- Measures a robot joint's output torque and carries the next link. Two independent readings.
- Datum: output face, z = 0.
- Next link: Ø86 pilot bore; twelve M5 on Ø77 from 15°, at 7.5 N m; 3 mm dowel at 6.5°.
- Joint: bearing inner ring, bore 50, face at z −17.5; hub inside it ends at z −20.7. Eight M6 × 45 on Ø40 from 22.5°; four 5 mm pins on Ø42 from 0° reach z −15.
- Lip seal for Ø58, z −16.5 to −11.5.
- Fixed: a face at z −11.5; Ø7 screw heads on Ø94, up to z −7.5.
- Wires pass a Ø16 bore; their plastic guide snaps behind a 9 mm land and has a 2.2 mm key.
- Torque 168 N m rated, 336 peak; tilt up to 336 N m.
- 300 a year.

A hub and a rim, joined by four spokes, turn torque into shear that foil gauges can read. Each opposite pair of gauges makes one bridge, which gives the two readings.

Each spoke is 6.2 wide and 9 high at its waist. At peak it takes 336 / (4 × 0.030) = 2.8 kN, or 50 MPa mean shear. If two opposite spokes took all the tilt, they would see 5.6 kN each, about 100 MPa, before bending. That and the M5 threads speak for 42CrMo4, turned, milled and nickel-plated. The spot under each gauge, on the spoke's output side at radius 30, is masked and stays bare steel, as a gauge bonded to plating can drift.

A groove behind the spokes parts rim from hub. Tilt bends the spokes at its root, so it ends in a full round, 3 mm wide.

The middle lies 1 mm below the rim, so the link doesn't touch the gauges. The rim steps back to pass the fixed screw heads by 1.1 mm. The hub's Ø58 land carries the seal; its bore has the land and a keyway for the guide.

The part in FreeCAD (millimetres):

```python
"""Large torque sensor."""

import math
import FreeCAD as App
import Part
from FreeCAD import Vector

CLEARANCE = {2: 2.4, 2.5: 2.9, 3: 3.4, 4: 4.5, 5: 5.5, 6: 6.6}
HEAD = {2.5: 4.5, 3: 5.5, 4: 7, 5: 8.5, 6: 10}  # ISO 4762
COUNTERBORE = {3: 6, 4: 8, 5: 9.5, 6: 10.5}
PLATED_SLIP = 0.1
PILOT = 1.5  # depth of the centring steps
DOWEL = 3
DOWEL_LENGTH = 6
HUB_PILOT = 3
SENSOR_GAP, SENSOR_RECESS, SPOKES, HEAD_ROOM = 1.5, 1, 4, 1.1
BOSS_SCREWS = 8
BOSS_PINS = 4
PIN_GRIP = 3
SPOUT_LAND = 9
SPOUT_BARB = 0.6
KEYWAY_W = 2.5
KEYWAY_OUT = 1.5
KEYWAY_DEPTH = 2


class LARGE:
    """A module's sizes, with the heights of its stack worked out."""
    pcd, screw, pilot, flange_t = 94, 4, 86, 8.5
    spline_w, cup, shoulder = 14, 23.8, 6.5
    boss_t, boss_pcd, boss_screw = 7, 40, 6
    pin, pin_length, pin_pcd = 5, 32, 42
    roller_d, roller_w = 50, 13
    clamp_t, seal_d = 6, 58
    sensor_t, groove, window, spoke = 10, 3, (26, 34), 6
    rim_pcd, rim_screw, rim_bolts, rim_dowel = 77, 5, 12, 6.5
    tube_bore = 16

    spline_z = flange_t - PILOT
    cup_z = spline_z + spline_w + cup
    roller_z = cup_z + shoulder
    clamp_z = roller_z + roller_w
    front_z = clamp_z + clamp_t
    output_z = front_z + SENSOR_GAP + sensor_t


def broken(points, size=0.3):
    """A half section (r, z) with its outside corners chamfered; a third number is that corner's own chamfer."""
    corners = [Vector(p[0], p[1], 0) for p in points]
    sense = sum(a.cross(b).z for a, b in zip(corners, corners[1:] + corners[:1]))
    out = []
    for k, p in enumerate(corners):
        back, on = corners[k - 1] - p, corners[(k + 1) % len(corners)] - p
        to_back, to_on = Vector(back).normalize(), Vector(on).normalize()
        c = points[k][2] if len(points[k]) > 2 else size
        square = abs(to_back.dot(to_on)) < 0.3
        if c and p.x and square and on.cross(back).z * sense > 0 and min(back.Length, on.Length) > c + 0.35:
            out += [p + to_back * c, p + to_on * c]
        else:
            out.append(p)
    return [(round(p.x, 4), round(p.y, 4)) for p in out]


def polar(r, angle, z=0):
    a = math.radians(angle)
    return Vector(r * math.cos(a), r * math.sin(a), z)


def circle_of(pcd, angles, z=0):
    """Places on a bolt circle."""
    return [polar(pcd / 2, a, z) for a in angles]


def spaced(count, start=0):
    return [(k + start) * 360 / count for k in range(count)]


def hole(place, d, depth, facing=1, tip=False):
    """A hole that goes down from its place, or up if it faces down; a blind one ends in a drill tip."""
    way = Vector(0, 0, -facing)
    tool = Part.makeCylinder(d / 2, depth + 0.2, place - way * 0.2, way)
    if tip:
        tool = tool.fuse(Part.makeCone(d / 2, 0, 0.3 * d, place + way * depth, way))
    return tool


def boss_pins(j, z=0):
    """Spring pins share the torque from the flexspline through the hub to the sensor. They give to their holes, and so leave the centring to the pilots."""
    return circle_of(j.pin_pcd, spaced(BOSS_PINS), z)


def rim_dowel(j, z=0):
    return circle_of(j.rim_pcd, [j.rim_dowel], z)


def boss_circle(j, z=0):
    return circle_of(j.boss_pcd, spaced(BOSS_SCREWS, 0.5), z)


def rim_circle(j, z=0):
    return circle_of(j.rim_pcd, spaced(j.rim_bolts, 0.5), z)


def groove_centre(j):
    """Radius and height of the full round that ends a torque sensor's groove. The spokes are rooted there, and the next link's tilt bends them, so it has no corner."""
    return j.window[0] - 0.5 + j.groove / 2, -j.sensor_t - j.groove / 2


def torque_sensor_section(j):
    """z = 0 is the rim's output face. The groove leaves the spokes as the only way from hub to rim; the rim is stepped back where it passes the module's screw heads."""
    rim, root, boss, pilot = (j.pilot - PLATED_SLIP) / 2, groove_centre(j)[0], j.seal_d / 2, j.roller_d / 2 - 0.01
    groove, bearing = -j.sensor_t - j.groove, j.clamp_z - j.output_z
    relief, heads = (j.pcd - HEAD[j.screw]) / 2 - HEAD_ROOM, j.front_z + j.screw + 0.5 - j.output_z
    behind, land = j.tube_bore / 2 + SPOUT_BARB + 0.2, -SENSOR_RECESS - SPOUT_LAND
    return [(j.tube_bore / 2, land, 0), (behind, land), (behind, bearing - HUB_PILOT), (pilot, bearing - HUB_PILOT, 0.5), (pilot, bearing), (boss, bearing, 0.6), (boss, groove, 0), (root, groove), (root, -j.sensor_t),
            (relief, -j.sensor_t), (relief, heads), (rim, heads + rim - relief), (rim, 0, 0.5), (j.window[1], 0), (j.window[1], -SENSOR_RECESS), (j.tube_bore / 2, -SENSOR_RECESS, 0.5)]


def sensor_window(j):
    """An arc slot between two spokes: the radius of its middle, its width, and half the angle between the centres of its ends."""
    middle, width = sum(j.window) / 2, j.window[1] - j.window[0]
    return middle, width, 180 / SPOKES - math.degrees(math.asin((j.spoke + width) / 2 / middle))


def boss_screw_seat(j):
    return j.output_z - SENSOR_RECESS - j.boss_screw


def boss_pin_z(j):
    return j.cup_z - j.boss_t - PIN_GRIP


def torque_sensor_holes(j):
    back = j.clamp_z - HUB_PILOT - j.output_z
    sunk = j.output_z - SENSOR_RECESS - boss_screw_seat(j)
    pin_depth = boss_pin_z(j) + j.pin_length - j.clamp_z + HUB_PILOT + 0.5
    holes = []
    for p in boss_circle(j, -SENSOR_RECESS):
        holes.append(hole(p, COUNTERBORE[j.boss_screw], sunk))
        holes.append(hole(p, CLEARANCE[j.boss_screw], -back - SENSOR_RECESS + 0.3))
    for p in rim_circle(j):
        holes.append(hole(p, j.rim_screw, j.sensor_t + 0.3))
    for p in rim_dowel(j):
        depth = DOWEL_LENGTH / 2 + 0.3
        holes.append(hole(p, DOWEL, depth))
        holes.append(hole(p, DOWEL - 0.2, depth + 0.6, tip=True))
    for p in boss_pins(j, back):
        holes.append(hole(p, j.pin, pin_depth, facing=-1, tip=True))
    return holes


j = LARGE

# The half section, with the full round at the root of the groove
root, round_z = groove_centre(j)
points = [Vector(r, 0, z) for r, z in broken(torque_sensor_section(j))]
edges = []
for a, b in zip(points, points[1:] + points[:1]):
    if abs(a.x - root) < 1e-6 and abs(b.x - root) < 1e-6:
        edges.append(Part.Arc(a, Vector(root - j.groove / 2, 0, round_z), b).toShape())
    else:
        edges.append(Part.LineSegment(a, b).toShape())
sensor = Part.Face(Part.Wire(edges)).revolve(Vector(0, 0, 0), Vector(0, 0, 1), 360)

# Windows between the spokes
middle, width, sweep = sensor_window(j)
end = (width - 0.2) / 2
inner, outer = middle - end, middle + end
window = Part.Face(Part.Wire([
    Part.Arc(polar(outer, -sweep), polar(outer, 0), polar(outer, sweep)).toShape(),
    Part.Arc(polar(outer, sweep), polar(middle, sweep) + polar(end, sweep + 90), polar(inner, sweep)).toShape(),
    Part.Arc(polar(inner, sweep), polar(inner, 0), polar(inner, -sweep)).toShape(),
    Part.Arc(polar(inner, -sweep), polar(middle, -sweep) + polar(end, -sweep - 90), polar(outer, -sweep)).toShape(),
])).extrude(Vector(0, 0, -j.sensor_t - 0.5))
windows = [window.rotated(Vector(0, 0, 0), Vector(0, 0, 1), angle) for angle in spaced(SPOKES, 0.5)]
sensor = sensor.cut(windows)

# Keyway in the bore
far, side = -j.tube_bore / 2 - KEYWAY_OUT, KEYWAY_W / 2
a, b = Vector(0, -side, -SENSOR_RECESS), Vector(far + side, -side, -SENSOR_RECESS)
c, d = Vector(far + side, side, -SENSOR_RECESS), Vector(0, side, -SENSOR_RECESS)
keyway = Part.Face(Part.Wire([
    Part.LineSegment(a, b).toShape(),
    Part.Arc(b, Vector(far, 0, -SENSOR_RECESS), c).toShape(),
    Part.LineSegment(c, d).toShape(),
    Part.LineSegment(d, a).toShape(),
])).extrude(Vector(0, 0, -KEYWAY_DEPTH))
sensor = sensor.cut(keyway)

sensor = sensor.cut(torque_sensor_holes(j))

result = sensor.removeSplitter()
Part.show(result)
```
